Design the piece that couples a toy servo's output shaft to a limb which a child slides on by hand, in any of four quarter turns. Heights run from the shaft's 6 mm shoulder. The steel shaft ends in a 4 mm square, 2.2 mm high, its corners rounded to 0.3 mm and its top edge chamfered by 0.2 mm, with an M1.6 thread in its end. The limb has a T-slot: its lips stand 6.04 mm apart from 0.2 to 2.58 mm, and behind them the slot is 12.04 mm wide, up to 4.42 mm. At the seat each lip has a notch 0.27 mm deep, 1.6 mm wide at its mouth and 0.8 mm at its bottom, and the lip can spring aside by 0.25 mm. Stall torque is 0.39 N m. The annual quantity is 210,000.

The slot asks for a 12 mm square plate, 1.8 mm thick, on a 6 mm square pillar. All four sides of the pillar carry a small rib, so the limb clicks home in each quarter turn.

The hard spot is the square hole. At stall each of its faces takes 390 / (4 × 1.13) = 86 N on the flat of one half, 1.7 × 2.0 mm beneath the chamfer, which peaks near 51 MPa. ABS would creep there, so I mould the part in nylon with 30% glass. The hole is 4.04 mm across and leaves walls of about 1 mm.

One screw holds it down through a floor 0.8 mm thick. Its head, 1.3 mm high, sits in a 3.6 mm bore and stays 0.1 mm below the plate's top, since anything that stood out would block the slot. The mould parts at the screw's seat.

The model, in build123d:

```python
"""Drive plate. z = 0 is the servo's middle; the shaft's shoulder, from which the brief's heights run, lies at z = 15.1."""

import math
from functools import cache
from build123d import *

P = 6  # only sets THIN here
GAP = 0.1  # the pillar reaches this far beneath the slide plate's z = 0, down to the shaft's shoulder
THIN = P / 2  # length of the cut for the screw's head, which runs out through the plate's top
SLIDE_DRAFT = 0.6
PLATE, PLATE_T, PILLAR, PILLAR_H, PLATE_BORE = 12, 1.8, 6, 2.5, 3.4
DETENT = 0.27
DETENT_ROOT = 0.7
DETENT_CREST = 0.3
DRIVE_FACE = 15.2  # from the servo's middle to the slide plate's z = 0
SERVO_HALF = 15
DRIVE_SQUARE = 4
SQUARE_TOP = 17.3
HORN_SEAT = 18.1
X, Y, Z = Vector(1, 0, 0), Vector(0, 1, 0), Vector(0, 0, 1)
CUT = Mode.SUBTRACT


def frame(origin=(0, 0, 0), x=None, z=Z):
    """A place, by its origin and the directions of its x and z axes."""
    return Plane(origin, x_dir=x or (Y if abs(z.X) > 0.5 else X), z_dir=z).location


def lean(depth, angle=SLIDE_DRAFT):
    return depth * math.tan(math.radians(angle))


def peg(place, diameter, length, draft=0.0):
    """A round boss or hole that stands on the place and narrows along its z."""
    if draft:
        return Solid.make_cone(diameter / 2, diameter / 2 - lean(length, draft), length, Plane(place))
    return Solid.make_cylinder(diameter / 2, length, Plane(place))


@cache
def slide_plate(foot=GAP, detents=4):
    """The male half of the slide joint, standing on z = 0."""
    with BuildPart() as male:
        with BuildSketch(Plane.XY.offset(-foot)):
            Rectangle(PILLAR, PILLAR)
            with PolarLocations(PILLAR / 2, detents):
                Polygon((0, -DETENT_ROOT), (DETENT, -DETENT_CREST), (DETENT, DETENT_CREST), (0, DETENT_ROOT), align=None)
        extrude(amount=PILLAR_H + foot)
        with BuildSketch(Plane.XY.offset(PILLAR_H)):
            RectangleRounded(PLATE, PLATE, 1)
        extrude(amount=PLATE_T)
    return male.part


with BuildPart() as horn:
    add(frame((0, 0, DRIVE_FACE)) * slide_plate())
    with BuildSketch(Plane.XY.offset(SERVO_HALF)):
        RectangleRounded(DRIVE_SQUARE + 0.04, DRIVE_SQUARE + 0.04, 0.3)
    extrude(amount=SQUARE_TOP - SERVO_HALF, mode=CUT)
    add([peg(frame(), 1.8, HORN_SEAT), peg(frame((0, 0, HORN_SEAT)), PLATE_BORE + 0.2, THIN)], mode=CUT)

result = horn.part
```
